- Eight of these hold a robot's three horizontal plates apart, four to a storey: 480 a year.
- Both storeys are 354 mm high between plate faces.
- The plates are 3 and 5 mm thick, with a 6.6 mm hole on each post's axis.
- Allow for a shove on the shoulders that puts 120 N sideways on a storey, or 30 N on each post. The posts' own bending may let the upper plate sway by 2 mm at most.
- Leads are tied to some of the posts, so no sharp edges along the length.
- Indoor use, hidden behind panels.

Sway sets the diameter. With its ends held square, a 14 mm aluminium post moves 30 x 354³/(12 x 69,000 x 1,886) = 0.85 mm. A 10 mm post would move 3.3 mm, past the limit.

Strength follows easily: the end moment is 30 x 177 = 5,300 N mm, and the section round the M6 thread has 260 mm³, so 20 MPa.

I saw 6061 round bar to 354 mm and tap both ends M6, 16 mm deep. That takes a 16 mm screw through either plate with thread to spare. Both ends are the same, so a post can't go in upside down, and one length serves both storeys. The bar's round surface is kind to the cable ties.

The model, in build123d:

```python
"""Post."""

import math
from build123d import *

POST_D = 14
POST_L = 354
POST_TAP = (6, 16)
PITCH = {2: 0.4, 2.5: 0.45, 3: 0.5, 4: 0.7, 5: 0.8, 6: 1, 8: 1.25, 12: 1.75}
X, Y, Z = Vector(1, 0, 0), Vector(0, 1, 0), Vector(0, 0, 1)
UP = (Align.CENTER, Align.CENTER, Align.MIN)
CUT = Mode.SUBTRACT


def at(x, y, z, way=Z, x_dir=None):
    return Location(Plane((x, y, z), x_dir=x_dir or (Y if abs(way.X) > 0.9 else X), z_dir=way))


def half_section(points, edge=0.5):
    """The section of a round piece from its (radius, z) corners, counter-clockwise; outer corners are chamfered."""
    corners = [Vector(p) for p in points]
    with BuildSketch(Plane.XZ) as section:
        Polygon(*points, align=None)
        for a, b, c in zip(corners[-1:] + corners, corners, corners[1:] + corners[:1]):
            if edge and b.X > 0 and (b - a).normalized().cross((c - b).normalized()).Z > 0.95:
                chamfer(section.vertices().sort_by_distance(b)[0], min(edge, (b - a).length / 3, (c - b).length / 3))
    return section.sketch


def drill_depth(d, depth):
    return depth + math.ceil(3 * PITCH[d])


def blind_taps(places, d, depth):
    """Tapped holes with their countersink, and the core hole and drill point under the thread."""
    core, deep = (d - PITCH[d]) / 2, drill_depth(d, depth)
    hole = Solid.revolve(half_section([(0, -deep - 0.6 * core), (core, -deep), (core, -depth), (d / 2, -depth), (d / 2, -0.3), (d / 2 + 0.3, 0), (0, 0)], 0).face(), 360, Axis.Z)
    with Locations(*places):
        add(hole, mode=CUT)


def bar_ends(length):
    return [at(0, 0, length), at(0, 0, 0, -Z)]


def tapped_bar(d, length, thread, depth):
    with BuildPart() as bar:
        Cylinder(d / 2, length, align=UP)
        blind_taps(bar_ends(length), thread, depth)
    return bar.part


result = tapped_bar(POST_D, POST_L, *POST_TAP)
```
